To disengage a dividing head's worm, the operator grips this part and turns the sleeve that carries the worm shaft. It also supports the fixed vernier beside the handwheel's dial. Distances run outward from the sleeve's collar, along the worm shaft.

- Sleeve stem: 30 mm in diameter, 23 mm long, with a flat 14 mm from its axis, centred at 17 mm.
- On the shaft beyond the stem: a washer 26 mm across and a lock nut 25 mm across, ending at 33 mm. They turn and should be shielded from chips.
- Vernier ring: 60 mm bore, 18 mm long, starting at 22 mm, held by its own set screws at 27.5 mm. It must not shift when the worm is swung.
- Machine table, when the head stands upright: 46.5 mm from the shaft's axis.
- Hand force up to 100 N, with oily fingers, through 80°.
- Build rate: 600 a year.

This ring does three jobs: grip, cover and seat for the vernier. It is turned in free-cutting steel, since it is mostly round steps and carries hand loads.

The grip is a band 74 mm across and 15 mm wide, knurled beyond a fine groove so that oily fingers hold. It stays 9.5 mm clear of the table. A pull of 100 N there gives 100 × 0.037 = 3.7 N m. An M6 set screw through the band presses on the stem's flat, so the ring cannot creep round.

The 30 mm bore fits the stem and runs on at the same size over the 26 mm washer and the nut. At 35 mm long, the ring ends 2 mm beyond the nut and covers it.

The outer end is a hub of 59.94 mm, a close sliding fit in the vernier ring. It supports 13 mm of that ring's length, and the band's end face is its stop.

CAD program (CadQuery, mm):

```python
"""Knurled ring."""

import cadquery as cq

STEM_D = 30
RING_NECK, RING_D, RING_FROM, RING_GROOVE, RING_LINE, RING_TO = 44, 74, 7, 13, (0.7, 0.6), 22  # knurled beyond the groove
RING_HUB, RING_PLAY, RING_L, RING_SCREW_Z, RING_M = 60, 0.06, 35, 17, 6


def section(*corners):
    """The half section of a turned piece, from corners (diameter, z)."""
    return cq.Workplane("XZ").polyline([(d / 2, z) for d, z in corners]).close()


def groove(d, z, width):
    return section((d, z), (d + 20, z), (d + 20, z + width), (d, z + width)).revolve(360, (0, 0, 0), (0, 1, 0))


collar = (
    section((STEM_D, 0), (RING_NECK, 0), (RING_NECK, RING_FROM), (RING_D, RING_FROM), (RING_D, RING_TO),
            (RING_HUB - RING_PLAY, RING_TO), (RING_HUB - RING_PLAY, RING_L), (STEM_D, RING_L))
    .revolve(360, (0, 0, 0), (0, 1, 0))
)
collar = collar.edges("%CIRCLE").edges(cq.selectors.RadiusNthSelector(-1)).chamfer(0.8)
collar = collar.faces(">Z").edges().chamfer(0.5)
collar = collar.faces("<Z").edges(cq.selectors.RadiusNthSelector(0)).chamfer(0.5)

collar = collar.cut(groove(RING_D - 2 * RING_LINE[1], RING_GROOVE - RING_LINE[0] / 2, RING_LINE[0]))

screw_hole = cq.Workplane("YZ").center(0, RING_SCREW_Z).circle(RING_M / 2).extrude(-RING_D / 2)
collar = collar.cut(screw_hole)

result = collar
```
